Under the thin plastic hood at the rear of a warehouse vehicle lies a support that lets a person of 80 kg step on the hood, with the foot's centre at least 50 mm from its edges. Measured from the vehicle's middle and the floor, it rests on two 40 mm square posts at x ±170, y 395 mm, with tops at z 243 and an M6 thread in each axis, and it must meet the hood's ribs and rim at z 251; the rim is 3.5 mm thick, and its outer face runs at x ±294. A cross member ends at y 358. The chassis's side walls reach back to y 386 and up to z 250, with their inner faces at x ±294. The surrounding cover's inner faces lie at x ±297 and y 497 with a 52 mm corner radius, and 300 supports are needed a year.

Posts and hood leave exactly 8 mm of height, so I use a flat 8 mm plate of aluminium 5052, cut by laser. It measures 586 × 128 mm.

A foot midway between the posts bends it with 785 N × 340/4 = 67 Nm, which gives 49 MPa and a sag of about 1.7 mm. A foot near a corner gives 51 MPa across the section weakened by the screw hole. The alloy yields at about 190 MPa.

The plate reaches out to x ±293, so that more than half of the rim's thickness stands on it, and still leaves 4 mm to the cover. Its rear corners have a 48 mm radius, concentric with the cover's, which keeps that gap constant round the bend. At the plate's front end, up to y 386, the chassis's walls come between and leave only 1 mm a side. The two M6 screws are countersunk, because ribs and rim need a flat top.

The model, in CadQuery:

```python
"""Rear bearer."""

import cadquery as cq

SIDES = (-1, 1)  # the sides, -x and +x
SINK = {4: (5, 9), 5: (5.5, 11.2), 6: (6.6, 13.5)}  # hole and mouth for ISO 10642 heads
HALF_W, HALF_L, CORNER_R = 300, 500, 55
HOOD_RIM_Z = 251
BEARER_T = 8
BEARER_INSET = 7
BEARER_Y = 365
BEARER_Z = HOOD_RIM_Z - BEARER_T
POST_X = 170
POST_Y = 395

BEARER_SCREWS = [(s * POST_X, POST_Y) for s in SIDES]

x, y = HALF_W - BEARER_INSET, HALF_L - BEARER_INSET
hole, mouth = SINK[6]
plate = (
    cq.Workplane("XY", origin=(0, BEARER_Y, BEARER_Z))
    .box(2 * x, y - BEARER_Y, BEARER_T, centered=(True, False, False))
    .edges("|Z and <Y")
    .fillet(4)
    .edges("|Z and >Y")
    .fillet(CORNER_R - BEARER_INSET)
    .copyWorkplane(cq.Workplane("XY", origin=(0, 0, HOOD_RIM_Z)))
    .pushPoints(BEARER_SCREWS)
    .cskHole(hole, mouth, 90)
)

result = plate
```
